Design the frame that carries a ten-tool carousel and its drive on the column of a drilling centre, among chips and coolant; we need 300 a year. Measured from the mounting plane and the lower column threads:
the column offers four M12 threads, 308 mm across by 200 mm high, with a 10 mm dowel hole 28 mm below each, and the spindle head needs 190 mm between the mountings; a horizontal cam shaft lies 115 mm out and 1 mm up, on bearings of 35 mm outside diameter, centred 81 mm to the left and 98 mm to the right; a vertical drive casing, 52 mm in diameter, crosses its axis 65 mm to the right, seen from the column, and hangs on a level face 201 mm up by four M8 screws, 118 mm across by 96 mm deep, centred 18 mm in front of its axis; the carousel's shaft slopes 35° down to the front, passes under the cam axis midway between the left and right column threads, 60 mm from that axis measured square to the shaft, and seats 20 mm further down its own slope, centred 97 mm out and 60 mm below the lower threads, with a 25 mm spigot and four M8 screws, 40 mm across by 23 mm. A sheet guard lies square to this shaft, 16 mm down the slope from its seat, on four M5 screws. The frame also takes an upright M12 x 1 sensor over the cam, 36 mm to the left, an M10 eye bolt on top and two M5 cable clips. The load is 100 kg, taken 150 mm out, and the cam must be reachable for greasing from the column side.

Three shafts must stay true to one another, so I make the frame and the cam box one iron casting. It is sand cast with cores, stress relieved and machined on five axes, the three shaft seats in one setting.

- **Mounting:** four pads stand 5 mm proud of the side rails, so only they need milling there. Each is 25 mm thick and holds one bolt and its dowel. The load gives 981 N × 0.15 m = 147 N m, or 147 / 0.2 = 735 N on the two upper bolts together.
- **Web:** 12 mm thick, stiffened by ribbed side walls. They leave 212 mm between the pads, but the ribs and the bosses of the two lower guard screws narrow this at the web, where the spindle head needs its 190 mm too. Rib feet that start 87 mm from the middle would leave 174 mm, which misses by 16 mm, and bosses at 99 mm would leave only 176 mm. So the feet start at 96 mm, and the bosses, 22 mm across, stand at 107 mm with their threads: both leave 192 mm. I ask the guard's designer to move its two lower holes from 99 to 107 mm from the middle to match.
- **Cam shaft:** one 35 mm bore runs straight through both box walls.
- **Drive:** the 52 mm bore passes through the top plate and the box roof, about 130 mm apart, so the casing can't tilt.
- **Carousel shaft:** a bridge across the box leaves 19 mm of iron under the screw heads.
- **Greasing:** a 116 mm wide opening in the web reaches the cam.

CAD program (CadQuery, mm):

```python
"""Bracket.

The origin is on the cam axis, midway between the left and right column bolts: 115 mm in front of the mounting plane
and 1 mm above the lower column threads.
x points to the right, seen from the column, y up and z to the column.
"""

from math import cos, radians, sin
import cadquery as cq

SLOPE = 35  # of the support shaft, on the machine
TRACK_R, CAM_Z = 60, 176  # the cam axis: its distance from the carousel's axis, and its place along that axis
DRIVE_X, MOTOR_OFFSET = 65, 18
DRAFT, STOCK = 1.2, 3  # of the castings
TAP_DRILL = {5: (4.2, 0.8), 6: (5, 1), 8: (6.8, 1.25), 10: (8.5, 1.5)}  # core hole and pitch
STAND = cq.Location((0, TRACK_R, CAM_Z), (1, 0, 0), SLOPE)  # the bracket: y is up on the machine, z points to its column
CAM = cq.Location(cq.Plane.named("YZ"))  # z along the cam shaft
WEB_IN, WEB, SEAT, RAIL_IN, RAIL, PAD_IN, PAD = 42, 54, 56, 96, 110, 90, 115
TOP, TOP_IN, FRONT, BOTTOM, WALL_END = 200, 185, -85, -136, -45
WALL_IN, WALL_OUT, RAIL_OUT, PAD_OUT, TAIL_OUT = 126, 140, 158, 166, 124
PAD_ROWS, PAD_L = (WALL_END, 159), 55
BOLT_X, BOLT_ROWS, BOLT_D, DOWEL_DROP, DOWEL_D, DOWEL_IN = 154, (-1, 199), 13.5, 28, 10, 20
WINDOW = (28, 105, 87, 173)
GUARD_Z, BOX_FRONT, BOX_WALL, ROOF_IN, ROOF = 140, 125, 12, 41, 55  # cam box
BOX_LEFT, BOX_RIGHT, CAP_LEFT, CAP_RIGHT, OPENING = -76, 93, -89, 106, 58
BRIDGE_Z, BRIDGE_TOP, BRIDGE_SPOT, BRIDGE_EDGE = 156, 178, 175, 23  # seat of the support shaft
COVER_W = 154
COVER_TOP = 58
COVER_HOLES = [(x, y) for x in (-66.5, 66.5) for y in (48, -87)]
BOSS_X, BOSS_Y = 107, -120  # the spindle head passes between these bosses
GUARD_HOLES = [(-BOSS_X, -72), (BOSS_X, -72), (-65, BOX_FRONT - 6), (65, BOX_FRONT - 6)]
EYE_X, EYE_Z, SENSOR_X, CABLE_HOLE, SENSOR_SPOT = -78, 10, -36, 45, ROOF + 2
CLAMP_BOSS = 35
CLAMPS = [cq.Location((-124, TOP, -20), (1, 0, 0), -90), cq.Location((-100, 95, CLAMP_BOSS), (0, 1, 0), 180)]  # at their screws
SMALL = (17, 22.8, 35, 10)
CAP_D = 56
CASING_D = 52


def ring_of(radius, count, start=0, centre=(0, 0)):
    return [(centre[0] + radius * cos(a := radians(start + 360 * k / count)), centre[1] + radius * sin(a)) for k in range(count)]


FLANGE_HOLES = [(x, MOTOR_OFFSET + y) for x in (-59, 59) for y in (-48, 48)]
CAP_HOLES = ring_of(23, 3)
CAPS = [CAM * cq.Location((0, 0, CAP_LEFT), (1, 0, 0), 180), CAM * cq.Location((0, 0, CAP_RIGHT))]
SPIGOT_D = 25
SHAFT_HOLES = [(x, y) for x in (-20, 20) for y in (-11.5, 11.5)]


def patch(x0, x1, y0, y1, z=0, r=0):
    """A level rectangle by its edges, with corners of radius r."""
    sketch = cq.Sketch().rect(x1 - x0, y1 - y0)
    if r:
        sketch = sketch.vertices().fillet(r)
    return cq.Workplane("XY", origin=((x0 + x1) / 2, (y0 + y1) / 2, z)).placeSketch(sketch)


def rounded(corners, r):
    return cq.Sketch().polygon(corners + corners[:1]).vertices().fillet(r)


def hollow(face, depth, r):
    """A cast pocket that widens along its depth, with a fillet round its floor."""
    pocket = face.extrude(depth, taper=-DRAFT)
    return pocket.faces("<Z" if depth > 0 else ">Z").edges().fillet(r)


def beyond(place):
    """All the space over the xy plane of place."""
    return cq.Workplane(cq.Plane(place)).rect(1000, 1000).extrude(500)


def drill(place, spots, d, depth):
    """Holes down the z of place."""
    return cq.Workplane(cq.Plane(place)).pushPoints(spots).circle(d / 2).extrude(-depth)


def machine(piece, holes):
    """A table of (kind, place, spots, diameter, depth)."""
    for kind, place, spots, d, depth in holes:
        piece = piece.cut(drill(place, spots, d, depth))
        if kind == "blind thread":  # over its core hole
            core, pitch = TAP_DRILL[d]
            piece = piece.cut(drill(place, spots, core, depth + 3 * pitch))
    return piece


SHAFT = STAND.inverse  # the carousel's frame, seen from the bracket
BOX_PLAN = (CAP_LEFT - 3, CAP_RIGHT + 3, BOTTOM - 30, ROOF)


def box_block():
    """The outside of the cam box, before its open side is cut."""
    block = patch(*BOX_PLAN, WEB, 8).extrude(-134, taper=DRAFT)
    return block.cut(beyond(SHAFT * cq.Location((0, BOX_FRONT, 0), (1, 0, 0), -90)))


def box_room():
    """The inside of the cam box, less the bridge that carries the support shaft."""
    section = [(-46, BRIDGE_Z + 2), (BRIDGE_EDGE, BRIDGE_Z + 2), (BRIDGE_EDGE, BRIDGE_TOP), (-24, BRIDGE_TOP), (-46, BRIDGE_Z + 7)]
    bridge = cq.Workplane("YZ", origin=(-120, 0, 0)).placeSketch(rounded(section, 3)).extrude(240)
    bridge_pad = patch(-34, 34, -34, BRIDGE_EDGE - 3.5, BRIDGE_Z - 2, 5).extrude(8)
    return (
        patch(BOX_LEFT, BOX_RIGHT, BOTTOM - 40, ROOF_IN, WEB_IN)
        .extrude(-140)
        .cut(beyond(SHAFT * cq.Location((0, BOX_FRONT - BOX_WALL, 0), (1, 0, 0), -90)))
        .edges()
        .fillet(5)
        .union(patch(-OPENING, OPENING, BOTTOM - 40, ROOF_IN - 6, WEB_IN - 1, 10).extrude(30))
        .cut(bridge.val().moved(SHAFT))
        .cut(bridge_pad.val().moved(SHAFT))
    )


def bracket_casting():
    raw_top = TOP + 2 * STOCK
    raw_guard = SHAFT * cq.Location((0, 0, GUARD_Z - STOCK), (0, 1, 0), 180)
    half = [(TAIL_OUT, BOTTOM), (TAIL_OUT, WALL_END - 16), (WALL_OUT, WALL_END), (WALL_OUT, raw_top)]
    outline = rounded(half + [(-x, y) for x, y in half[::-1]], 4)
    cheek = [(-200, WEB_IN), (-25, WEB_IN), (85, 0), (TOP_IN - 5, FRONT + 8), (TOP_IN - 5, -100), (-200, -100)]

    # web, top plate, cheeks and cam box
    front = (
        cq.Workplane("XY", origin=(0, 0, WEB))
        .placeSketch(outline)
        .extrude(FRONT - WEB, taper=DRAFT)
        .cut(hollow(patch(-WALL_IN, WALL_IN, -200, TOP_IN, WEB_IN, 8), -140, 6))
        .cut(cq.Workplane("YZ").polyline(cheek).close().extrude(150, both=True))
        .union(box_block().intersect(patch(-150, 150, BOTTOM + 1, TOP, WEB_IN + 1).extrude(-150)))
        .cut(beyond(raw_guard))
    )
    on_web = cq.selectors.BoxSelector(
        (BOX_PLAN[0] - 1, BOTTOM + 2, WEB_IN - 0.01), (BOX_PLAN[1] + 1, ROOF + 1, WEB_IN + 0.01)
    )
    front = front.edges(on_web).fillet(4)
    clamp_boss = cq.Solid.makeCone(13, 10, WEB_IN - CLAMP_BOSS + 3, cq.Vector(-100, 95, WEB_IN + 1), cq.Vector(0, 0, -1))
    front = (
        front.union(cq.Workplane(obj=clamp_boss))
        .union(
            patch(SENSOR_X - 14, SENSOR_X + 14, ROOF - 8, SENSOR_SPOT + STOCK, WEB_IN + 1, 3)
            .extrude(-WEB_IN - 15, taper=DRAFT)
        )  # sensor pad
        .cut(patch(*WINDOW, WEB, 12).extrude(-14, taper=-3))
    )

    # side walls with their rails, pads and ribs
    under_rail = cq.selectors.BoxSelector((WALL_OUT - 2, WALL_END, RAIL_IN - 0.1), (WALL_OUT, TOP, RAIL_IN + 0.1))
    back = (
        patch(0, WALL_OUT, WALL_END - 2, raw_top, WEB, 4)
        .extrude(RAIL - WEB - 6, taper=DRAFT)
        .union(patch(100, RAIL_OUT, WALL_END + 10, TOP, RAIL_IN).extrude(RAIL - RAIL_IN, taper=3))
        .edges("|Y")
        .edges(under_rail)
        .fillet(5)
    )
    for y in PAD_ROWS:
        back = back.union(
            patch(100, PAD_OUT + 0.5, y - 0.5, y + PAD_L + 0.5, PAD_IN, 3).extrude(PAD + STOCK - PAD_IN, taper=DRAFT)
        )
    back = back.cut(hollow(patch(-WALL_IN, WALL_IN, -200, 300, WEB, 8), 80, 6))
    for foot, crest in (((96, 134, -42, -25), (119, 134, -39, -28)), ((96, 134, 178, 195), (119, 134, 181, 192)),
                        ((101, 123, BOTTOM + 2, 26), (108, 122, -42, -25)),
                        ((104, 134, -44, 25), (110, 134, -41, -26))):
        tip = [edge + inward for edge, inward in zip(crest, (2, -2, 2, -2))]
        rib = (
            patch(*foot, WEB, 7.5)
            .add(patch(*crest, RAIL - 8, 5))
            .add(patch(*tip, RAIL - 5, 3))
            .loft(ruled=True)
        )
        back = back.union(rib)
    boss = cq.Workplane(obj=cq.Solid.makeCone(11, 9, 15, cq.Vector(BOSS_X, BOSS_Y, WEB), cq.Vector(0, 0, 1)))
    back = back.union(boss.faces(">Z").edges().fillet(4))
    back = back.union(back.mirror("YZ"))

    cover_seat = patch(-COVER_W / 2 - 3, COVER_W / 2 + 3, BOTTOM, COVER_TOP + 3, WEB, 6).extrude(SEAT + STOCK - WEB, taper=5)
    return front.union(back).union(cover_seat).cut(box_room())


ON_PADS, ON_SEAT, ON_TOP = cq.Location((0, 0, PAD)), cq.Location((0, 0, SEAT)), cq.Location((0, TOP, 0), (1, 0, 0), -90)
ON_BRIDGE = SHAFT * cq.Location((0, 0, BRIDGE_TOP + 1))
UNDER_BRIDGE = SHAFT * cq.Location((0, 0, BRIDGE_Z), (0, 1, 0), 180)
ON_GUARD = SHAFT * cq.Location((0, 0, GUARD_Z), (0, 1, 0), 180)
BOLTS = [(x, y) for x in (-BOLT_X, BOLT_X) for y in BOLT_ROWS]  # M12 into the column
DOWELS, MIDDLE, THROUGH_TOP = [(x, y - DOWEL_DROP) for x, y in BOLTS], [(0, 0)], TOP - TOP_IN + 4
SEAT_BOX, TOP_BOX = [[-82, -150, SEAT], [82, 70, SEAT + 10]], [[-150, TOP, FRONT - 20], [150, TOP + 20, PAD_IN - 2]]  # milled flat
BRACKET_HOLES = [("drilled", ON_PADS, BOLTS, BOLT_D, 30), ("drilled", ON_PADS, DOWELS, 6, 30), ("bored", ON_PADS, DOWELS, DOWEL_D, DOWEL_IN),
                 ("thread", ON_SEAT, COVER_HOLES[1::2], 6, 22), ("blind thread", ON_SEAT, COVER_HOLES[::2], 6, 16),
                 ("bored", ON_TOP, [(DRIVE_X, 0)], CASING_D, TOP - ROOF_IN + 6),
                 ("thread", ON_TOP * cq.Location((DRIVE_X, 0, 0)), FLANGE_HOLES, 8, THROUGH_TOP + 5),
                 ("thread", ON_TOP, [(EYE_X, -EYE_Z)], 10, THROUGH_TOP), ("thread", CLAMPS[0], MIDDLE, 5, THROUGH_TOP),
                 ("milled", ON_TOP, [(SENSOR_X, 0)], CABLE_HOLE, THROUGH_TOP), ("milled", ON_TOP, [(SENSOR_X, 0)], 32, TOP - SENSOR_SPOT),
                 ("thread", cq.Location((SENSOR_X, SENSOR_SPOT - TOP, 0)) * ON_TOP, MIDDLE, 12, SENSOR_SPOT - ROOF_IN + 2),  # M12 x 1
                 *[("milled", cap * cq.Location((0, 0, 5)), MIDDLE, CAP_D + 2, 5) for cap in CAPS],
                 *[("thread", cap, CAP_HOLES, 5, 15) for cap in CAPS],
                 ("bored", CAPS[1], MIDDLE, SMALL[2], CAP_RIGHT - CAP_LEFT),
                 ("milled", CLAMPS[1] * cq.Location((0, 0, 3)), MIDDLE, 30, 3), ("blind thread", CLAMPS[1], MIDDLE, 5, 12),
                 ("blind thread", ON_GUARD, GUARD_HOLES, 5, 12),
                 ("bored", UNDER_BRIDGE, MIDDLE, SPIGOT_D, 25), ("drilled", ON_BRIDGE, SHAFT_HOLES, 9, 25),
                 ("milled", ON_BRIDGE, SHAFT_HOLES, 15, BRIDGE_TOP + 1 - BRIDGE_SPOT)]

bracket = bracket_casting().cut(beyond(ON_PADS)).cut(beyond(ON_GUARD))
for (x0, y0, z0), (x1, y1, z1) in (SEAT_BOX, TOP_BOX):
    bracket = bracket.cut(patch(x0, x1, y0, y1, z0).extrude(z1 - z0))
bracket = bracket.cut(drill(UNDER_BRIDGE * cq.Location((0, 0, 10)), MIDDLE, 100, 10))

result = machine(bracket, BRACKET_HOLES)
```
